The cabinet's plugs enter our robot arm through an aluminium plate at the back of its base, and I need the seal behind that plate. It has to keep out coolant spray, some of it oily, to IP65.

From the plate's centre: the plate is 68 × 136 mm with corners of 6 mm, and 4 mm thick. The opening in the base is 44 × 108 mm with corners of 5 mm, and socket bodies and wires fill most of it. Four M4 screws stand at ±26 and ±61 mm. The base's face is milled flat.

Tightened down, the plate should lie 1 mm off the base. It comes off for service now and then, and the seal should survive that. 1,500 a year.

Oily coolant decides the material: nitrile rubber. It is a flat shape, so it is cut from sheet with a steel-rule die.

The sheet is soft closed-cell foam, 1.5 mm thick, of a grade that goes down to 1 mm at no more than 0.05 MPa. Solid rubber, 1.2 mm thick and squeezed to 1 mm, would seal on a milled face, but four screws can't hold the plate down evenly on it. Squeezed by a sixth, solid rubber of 60 Shore A pushes back with at least 0.7 MPa, which is 17 N on each millimetre of the plate's length. Between screws 122 mm apart that would bow a 4 mm plate by 1.9 mm, even with no sockets cut into it. So a solid gasket would get next to no squeeze halfway along its long sides, and would miss IP65.

The foam pushes with 1.2 N on each millimetre at most. That would bow an uncut plate by 0.14 mm, and one with half its width cut away for the sockets by 0.3 mm. Of the 0.5 mm of squeeze at the screws, at least 0.2 mm is left in the middle, so the seal stays closed all the way round. Foam won't stop the plate at 1 mm, so I ask the plate's designer to add a steel ring on each screw under the plate, 1 mm thick and 8 mm across, with a 4.3 mm bore. The gasket's holes are drawn to clear these rings.

I let it cover the whole face under the plate, 68 × 136 mm outside and 44 × 108 mm inside. That makes a band 12 mm wide at the sides and 14 mm at the ends, wide enough to handle and to use again, and nothing sticks into the opening where the wires pass. The four holes are 8.5 mm. They leave almost 6 mm of foam between each ring and the opening, so water that creeps along a thread still meets a seal.

CAD program (CadQuery, mm):

```python
"""Panel gasket."""

import cadquery as cq

GASKET = 1
FOAM_SQUEEZE = 0.5  # soft closed-cell nitrile foam
STOP_RING_D = 8  # steel rings on the screws, as thick as the squeezed gasket, stop the plate


def corners(dx, dy, centre=(0, 0)):
    return [(centre[0] + i * dx / 2, centre[1] + j * dy / 2) for i, j in ((1, 1), (-1, 1), (-1, -1), (1, -1))]


PANEL_SIZE = (68, 136)
PANEL_WINDOW = (44, 108)
PANEL_SCREWS = corners(52, 122)

window = (
    cq.Workplane("XY")
    .rect(*PANEL_WINDOW)
    .extrude(GASKET + FOAM_SQUEEZE)
    .edges("|Z")
    .fillet(5)
)

gasket = (
    cq.Workplane("XY")
    .rect(*PANEL_SIZE)
    .extrude(GASKET + FOAM_SQUEEZE)
    .edges("|Z")
    .fillet(6)
    .cut(window)
    .faces(">Z")
    .workplane(origin=(0, 0, 0))
    .pushPoints(PANEL_SCREWS)
    .hole(STOP_RING_D + 2 * 0.25)
)

result = gasket
```
